The rover's drill stage slides down two vertical rails. On each rail run two carriages, and your part joins them into one long slide. Four a year.

Heights are from the deck, with the stage fully up. The carriages' centres are at 438 and 758 mm. Each has four M3 threads, 4.6 mm deep, at ±12.5 mm across and ±10 mm in height. At the upper carriage, a 6 mm plate that carries the stage lies on your part and shares those screws. Beside it, the stage's crosshead comes within 22 mm of the rail's centreline. Its underside is at 741 mm, and from it hang two columns of 40 × 2 mm aluminium tube, which slide in guides on the deck with 0.2 mm of play to each side.

The stage travels 400 mm down. At the end your part should land on the deck and act as the stop. The tower's cap is at 818 mm.

When the drill is pulled out with 1,000 N, the lower carriage sees 106 N square to the rail's face. Dust is everywhere.

This is a straight strip with eight holes, so I saw it from 40 × 10 mm flat bar in 6061-T6, mill one edge to bring it to 36 mm, and drill it. Flat bar is stocked 35 or 40 mm wide, not 36. The broad faces stay as they come.

The load path sets the thickness. The 106 N at the lower carriage bends the bar about the upper one, 310 mm from its nearest screws: 33 N m. Less two 3.4 mm holes, the section modulus is 29.2 × 10² / 6 = 487 mm³, which gives 68 MPa. At 6 mm it would be about 190 MPa, with little in hand against a yield of 240 MPa.

Stiff the bar is not, even at 10 mm: alone it would bend 106 × 310³ / (3 × 69,000 × 3,000) = 5 mm and let the stage tip by 0.9°. The columns prevent that. With the stage down, their guides are 330 mm under the crosshead. If each column took all 34 N m of its side, 103 N would bend it by 103 × 330³ / (3 × 69,000 × 43,200) = 0.4 mm; with the 0.2 mm of play, the stage tips by 0.1°.

A width of 36 mm covers the screw pattern with 5.5 mm from hole centre to edge, and leaves 4 mm to the crosshead.

The lower end lies 400 mm above the deck when the stage is up, so the bar itself is the end stop. The upper end is at 780 mm, which makes it 380 mm long. M3 × 14 screws reach 4 mm into the lower carriage; the upper ones are 6 mm longer for the plate.

CAD program (FreeCAD, mm):

```python
"""Side bar. y is the height above the ground, with the deck's top at 622; x = 0 is the rail's centreline, and z = 0 lies on the carriages."""

import FreeCAD as App
import Part
from FreeCAD import Vector

CLEAR = {3: 3.4, 4: 4.5, 5: 5.5, 6: 6.6, 8: 9, 10: 11}  # ISO 273 medium
FRAME_TOP = 617
DECK_T = 5
DECK_Z = FRAME_TOP + DECK_T
DEPLOY = 400
BLOCK_Z, BLOCK_HOLES = (1060, 1380), [(a, b) for a in (-12.5, 12.5) for b in (-10, 10)]
SIDE_BAR_W = 36
SIDE_BAR_T = 10
SIDE_BAR_TOP = 1402
SIDE_BAR_LOW = DECK_Z + DEPLOY

SIDE_BAR_HOLES = [(a, z + b) for z in BLOCK_Z for a, b in BLOCK_HOLES]

bar = Part.makeBox(SIDE_BAR_W, SIDE_BAR_TOP - SIDE_BAR_LOW, SIDE_BAR_T, Vector(-SIDE_BAR_W / 2, SIDE_BAR_LOW, 0))
holes = [Part.makeCylinder(CLEAR[3] / 2, SIDE_BAR_T, Vector(x, y, 0)) for x, y in SIDE_BAR_HOLES]

result = bar.cut(holes)
Part.show(result)
```
